A teaching robot needs a round part to carry from place to place, one with each of 100 benches a year. It stands upright in seats bored 25 mm, between 5 and 10 mm deep, with tapered mouths. Two fingers, 20 mm high, grip it from the sides in rubber-lined vees. They open to 28.9 mm and cannot close on anything thinner than 23.3 mm. They should stay at least 5 mm above the rim of the deepest seat. The arm carries up to 1 kg, and students will drop the part on the floor.

Seat and gripper leave a narrow window for the diameter: above 23.3 mm to be held, below 25 mm to drop in. I take 24 mm. That gives 0.5 mm a side in the seat and 2.4 mm a side between open fingers.

The height adds up from the deepest seat: 10 mm of pocket, 5 mm of clearance and 20 mm of finger make 35 mm. At 39 mm there are 4 mm to spare for the lift's setting.

It is turned from acetal rod. The part weighs about 25 g, far below the arm's limit, and survives a fall without denting the seats or itself. The lower edge has a 0.5 mm chamfer to help it into the bore, the upper edge 1 mm. It is otherwise a plain solid cylinder, so either end could go down.

The part in CadQuery (millimetres):

```python
"""Workpiece."""

import cadquery as cq

WORK_D, WORK_H = 24, 39

result = (
    cq.Workplane("XY")
    .circle(WORK_D / 2)
    .extrude(WORK_H)
    .faces("<Z")
    .chamfer(0.5)
    .faces(">Z")
    .chamfer(1)
)
```
